Each roller in a walking toy's feet may turn forward only. Design the catch that locks it; we need 400,000 a year.

Datum: the roller's axis, y backward, z up, x across from the middle of a steel frame that is 24.2 mm wide inside. Beside the tyre the roller has a 24-tooth saw ratchet, from x = -8 to -4, with a tip radius of 6.3 mm and a root radius of 5.65 mm. The tyre, 14 mm across, fills x = -4 to 4. A 2.0 mm pin crosses the frame at y = 9, z = 8.55 for the catch to turn on. Over the catch a rib hangs from the foot's top, about 17 mm wide across the middle, at y = 5.2 with its underside at z = 9.9.

When the foot pushes back, the teeth at the top move backward and must be stopped within one tooth. A stalled motor presses one tooth on the catch with 9 N. Forward rolling must stay nearly free. The foot is closed, dusty and never serviced.

I let weight close the catch: a spring would add a piece and drag. It is a folded U of 0.5 mm DC01 strip, blanked, bent and zinc plated. Its two cheeks stand 23.6 mm apart outside, so the frame keeps it square with 0.3 mm on each side. Both have 2.2 mm holes for the pin.

The cheeks reach 4 mm ahead of the pin and 2.4 mm behind it, so the piece falls forward whenever the foot is upright. In an upturned toy the foot's rib stops it after about 49°, before it can swing over the pin, and it falls back when the toy is set down. The web lies 3 mm below the pin. From it a tongue 3.6 mm wide reaches the ratchet, its edge 6.9 mm ahead of the pin and 5.9 mm from the roller's axis, between root and tip.

The tooth's push passes below the pin and draws the tongue further in. At 9 N the tongue's tip is also lifted with about 5 N, 2.9 mm from its root: 14.5/0.15 = 97 MPa, below the 140 MPa at which soft strip may yield.

CAD program (FreeCAD, mm):

```python
"""Pawl. Here x runs backward from the pin's axis, y toward the brief's -x from the frame's middle, z up from the web's underside."""

from math import sin, tan

import FreeCAD as App
import Part
from FreeCAD import Vector

PLAY = 0.2  # running clearance
ROD_D = 2.0
ROD_HOLE = ROD_D + PLAY

FRAME_T = 0.6
FRAME_IN = 24.2
PAWL_T = 0.5
PAWL_R = 0.4
PAWL_EYE = 3
PAWL_EYE_R = 2.4
PAWL_X, PAWL_TONGUE_Y, PAWL_CORNER = (-6.9, -4, 2.4), (4.8, 8.4), 1.5


def outline(points):
    """A polygon; a third number at a corner is its own radius."""
    corners = [Vector(p[0], p[1], 0) for p in points]
    arcs, ends = [], []
    for i, p in enumerate(points):
        at = corners[i]
        if len(p) > 2:
            u = (corners[i - 1] - at).normalize()
            v = (corners[(i + 1) % len(corners)] - at).normalize()
            half = u.getAngle(v) / 2
            middle = (u + v).normalize()
            first = at + u * (p[2] / tan(half))
            last = at + v * (p[2] / tan(half))
            arcs.append(Part.Arc(first, at + middle * (p[2] / sin(half) - p[2]), last).toShape())
            ends.append((first, last))
        else:
            arcs.append(None)
            ends.append((at, at))
    edges = []
    for i, arc in enumerate(arcs):
        if arc:
            edges.append(arc)
        edges.append(Part.LineSegment(ends[i][1], ends[(i + 1) % len(ends)][0]).toShape())
    return Part.Face(Part.Wire(edges))


FRAME_HALF = FRAME_IN / 2 + FRAME_T


def channel(inside, high, thick, radius, x0, x1):
    """A folded U that lies along x, its web on z = 0."""
    inner = inside / 2
    outer = inner + thick
    section = outline([
        (-outer, high),
        (-outer, 0, radius + thick),
        (outer, 0, radius + thick),
        (outer, high),
        (inner, high),
        (inner, thick, radius),
        (-inner, thick, radius),
        (-inner, high),
    ])
    section.Placement = App.Placement(Vector(x0, 0, 0), App.Rotation(Vector(1, 1, 1), 120))
    return section.extrude(Vector(x1 - x0, 0, 0))


def across(shape, half):
    """A side view carried through both cheeks of a channel."""
    side = shape.copy()
    side.Placement = App.Placement(Vector(0, half + 1, 0), App.Rotation(Vector(1, 0, 0), 90))
    return side.extrude(Vector(0, -2 * (half + 1), 0))


PAWL_IN = FRAME_IN - 2 * (PAWL_T + 1.5 * PLAY)
PAWL_TOP = PAWL_EYE + PAWL_EYE_R

tip, front, back = PAWL_X
cheek = outline([(front, -1), (back, -1), (back, PAWL_TOP, PAWL_CORNER), (front, PAWL_TOP, PAWL_CORNER)])
rod_hole = Part.makeCylinder(ROD_HOLE / 2, 2 * (FRAME_HALF + 1), Vector(0, -FRAME_HALF - 1, PAWL_EYE), Vector(0, 1, 0))
tongue = Part.makeBox(front - tip, PAWL_TONGUE_Y[1] - PAWL_TONGUE_Y[0], PAWL_T, Vector(tip, PAWL_TONGUE_Y[0], 0))

pawl = channel(PAWL_IN, PAWL_TOP, PAWL_T, PAWL_R, front, back)
pawl = pawl.common(across(cheek, FRAME_HALF)).cut(rod_hole)
pawl = pawl.fuse(tongue).removeSplitter()

result = pawl
Part.show(result)
```
